- Closes an opening in the underside of a robotic mower's sealed chassis; the battery stands on it.
- 10,000 a year: two per mower, the second over an opening without a battery.
- Datum: middle of the mower's width, under the rear axle; x left, y rearward, in mm.
- Chassis opening: 88 × 80, x ±44, y −33 to 47. Its sealing face lies 4.9 above the belly's outer skin, and the hatch may not stand proud of that skin. The belly is shaped round the hatch.
- Chassis bosses: at x ±52, y −31 and 46, level with the sealing face; for 3.9 mm tapping screws with heads 7.4 across and 3.2 high.
- Seal between them: 2 mm sponge, to be squeezed to 1.3.
- Load: 2 kg battery, base 86 × 78; five times its weight in a knock, 98 N.
- Wet grass, stones, hosing. A caretaker opens it with hand tools.
- Two 28 mm warning signs face the ground.

The hatch has to press a soft seal evenly while it carries the battery, so it is a flat plate in glass-filled PP, moulded, 3.6 mm thick. With 98 N spread over the pack's base and the plate held 104 mm apart, the bending moment is about 1,500 N mm. Over 108 mm of width that gives 6 MPa. The seal depends on the bow: with a modulus of 6,000 MPa, the battery at rest bows the plate by about 0.13 mm midway between the screws, out of the sponge's 0.7 mm squeeze. A knock bows it by about 0.7 mm, so for an instant the seal is all but slack there. The sponge's own push adds to both.

Four 7 mm bosses stand 1.3 mm above the plate, at the screws. They meet the chassis and set the sponge's squeeze, however hard the screws are driven. The screw heads lie in pockets 1.6 mm deep, and still stand about 1.6 mm out of the belly.

The plate is 116 mm wide, with a tab at its rear edge where the mould is gated. Its edge leans 2° for release. A notch at one side takes a lever, because the hatch sits closely in the belly. It is 7 mm wide, runs 6.5 mm in from the edge and goes through the full 3.6 mm, so that the tip of a 4 mm screwdriver gets under the plate, into the 1.3 mm gap outside the seal. A blind pocket, 1.6 mm deep and 3.4 mm inside the edge, would give a blade nothing to lift. The notch ends 3.5 mm short of the sponge. Two fields, sunk 0.4 mm, keep the warning signs from being scraped off.

The part in CadQuery (millimetres):

```python
"""Hatch. z = 0 is the belly's outer skin, and z points up into the mower."""

import math
import cadquery as cq

SIDES = (1, -1)
DRAFT = 1
CLEAR = 4.4
GASKET, SQUEEZE = 2, 0.7  # closed-cell sponge; bosses reach through it and set the squeeze
GASKET_GAP = GASKET - SQUEEZE
HATCH_X, HATCH_Y, HATCH_T, HATCH_TAB = 58, (-47, 61), 3.6, (30, 65)  # the last: half width and end of the tab at its rear
HATCH_SCREWS = [(52, -31), (52, 46)]


def lean(height, degrees=DRAFT):
    return abs(height) * math.tan(math.radians(degrees))


def both(points):
    """The places on the left and their mirror images."""
    return [(s * p[0], *p[1:]) for p in points for s in SIDES]


half = [(HATCH_X, HATCH_Y[0]), (HATCH_X, HATCH_Y[1]), (HATCH_TAB[0] + 5, HATCH_Y[1]), HATCH_TAB]
corners = half + [(-x, y) for x, y in reversed(half)]
HATCH_EDGE = (
    cq.Sketch()
    .polygon(corners + corners[:1])
    .vertices("<X or >X")
    .fillet(14)
    .reset()
    .vertices(cq.selectors.BoxSelector((-40, 60, -1), (40, 66, 1)))
    .fillet(5)
    .reset()
)
RECESS = HATCH_T + GASKET_GAP

hatch = cq.Workplane("XY", origin=(0, 0, HATCH_T)).placeSketch(HATCH_EDGE).extrude(-HATCH_T, taper=2)
bosses = (
    cq.Workplane("XY", origin=(0, 0, HATCH_T))
    .pushPoints(both(HATCH_SCREWS))
    .circle(7 / 2 + lean(GASKET_GAP))
    .extrude(GASKET_GAP, taper=DRAFT)
)
hatch = hatch.union(bosses)

heads = (
    cq.Workplane("XY", origin=(0, 0, -1))
    .pushPoints(both(HATCH_SCREWS))
    .circle(8.4 / 2 + lean(2.6, 2))
    .extrude(2.6, taper=2)
)
slots = (
    cq.Workplane("XY", origin=(0, 0, -1))
    .pushPoints([(1.5 * x, y) for x, y in both(HATCH_SCREWS)])
    .rect(52, 8.4)
    .extrude(2.6)
)
holes = cq.Workplane("XY").pushPoints(both(HATCH_SCREWS)).circle(CLEAR / 2).extrude(RECESS)
hatch = hatch.cut(heads).cut(slots).cut(holes)

# sunk fields for the warning signs
field = (
    cq.Workplane("XY", origin=(26, 4, -1))
    .placeSketch(cq.Sketch().rect(30, 30).vertices().fillet(1).reset())
    .extrude(1.4, taper=DRAFT)
)
hatch = hatch.cut(field).cut(field.mirror("YZ"))

# a notch for a lever, open at the edge and right through the plate
notch = (
    cq.Workplane("XY", origin=(-HATCH_X, -15, -1))
    .placeSketch(cq.Sketch().rect(13, 7).vertices().fillet(1.2).reset())
    .extrude(HATCH_T + 2, taper=2)
)
hatch = hatch.cut(notch)

result = hatch
```
